We need the moving middle tube of a two-stage vertical lift. It slides 600 mm at 0.2 m/s inside a fixed tube of 150 mm bore, through a guide that bears on its outside. Inside it slides a sleeve, which must pass round a 103 mm bearing head. Guide and sleeve bear on 1.5 mm PTFE strip, cut to suit your diameters, with only 0.02 mm of play.

The lower end stands in a plate's 3 mm deep socket. The upper end takes a carrier with a 5 mm spigot. The end faces are 753 mm apart. Both neighbours are fastened along the axis, and their holes will follow yours.

At full reach the guide sits 630 mm above the lower end, and a sudden stop bends the tube there with 3.6 kN m. Oil runs down inside. One per robot, 20 a year.

The diameters follow from the inside out. The 103 mm head needs a 105 mm sleeve bore; 4 mm of sleeve wall and 1.5 mm of strip a side bring the tube's bore to 116 mm. An outside of 140 mm leaves 5 mm a side in the fixed tube.

The 12 mm wall that results is strong enough. 3.6 kN m gives 25 MPa at the guide. It is also thick enough to be tapped on end: twelve M6, 20 mm deep, on a 128 mm circle, with 3 mm of metal either side of each thread. No flange is needed, so the whole outside can slide.

The tube is C45, faced to 753 mm, tapped, ground inside and out, and chromed. The grinding serves the 0.02 mm of play, and the chrome gives the strips a hard, smooth track. Small 0.5 mm chamfers lead the spigot and socket together.

CAD program (FreeCAD, mm):

```python
"""Middle tube."""

import math
import FreeCAD as App
import Part
from FreeCAD import Vector

STAGE_T = 20
MIDDLE_Z = 2690
TUBE_SOCKET = 3
MIDDLE_TUBE = (140, 116)
TUBE_TAP = 20
MIDDLE_TUBE_TOP = 3460
PITCH = {4: 0.7, 5: 0.8, 6: 1, 8: 1.25, 10: 1.5, 12: 1.75, 16: 2, 20: 2.5}
LEAD_IN = 0.5
UP = Vector(0, 0, 1)
DOWN = Vector(0, 0, -1)


def ring(circle, count, start=0, x=0, y=0):
    turns = [math.radians(start + 360 * k / count) for k in range(count)]
    return [(x + circle / 2 * math.cos(t), y + circle / 2 * math.sin(t)) for t in turns]


def bore(piece, d, depth, places):
    """Flat-bottomed holes in the piece, sunk from each place."""
    return piece.cut([Part.makeCylinder(d / 2, depth, point, -way) for point, way in places])


def tap(piece, d, depth, places):
    """Blind tapped holes: the thread, and the tap drill three pitches deeper."""
    piece = bore(piece, d, depth, places)
    return bore(piece, round(d - PITCH[d] + 0.01, 1), depth + 3 * PITCH[d], places)


def on(z, points, way=UP):
    return [(Vector(x, y, z), way) for x, y in points]


MIDDLE_TUBE_Z = MIDDLE_Z + STAGE_T - TUBE_SOCKET


def tube_screws(tube):
    return ring(sum(tube) / 2, 12)


def tube(d, inside, long, edge=LEAD_IN):
    piece = Part.makeCylinder(d / 2, long).cut(Part.makeCylinder(inside / 2, long))
    rims = [e for e in piece.Edges if isinstance(e.Curve, Part.Circle)]
    return piece.makeChamfer(edge, rims)


size = MIDDLE_TUBE
long = MIDDLE_TUBE_TOP - MIDDLE_TUBE_Z

piece = tube(*size, long)
piece = tap(piece, 6, TUBE_TAP, on(long, tube_screws(size)) + on(0, tube_screws(size), DOWN))

result = piece
Part.show(result)
```
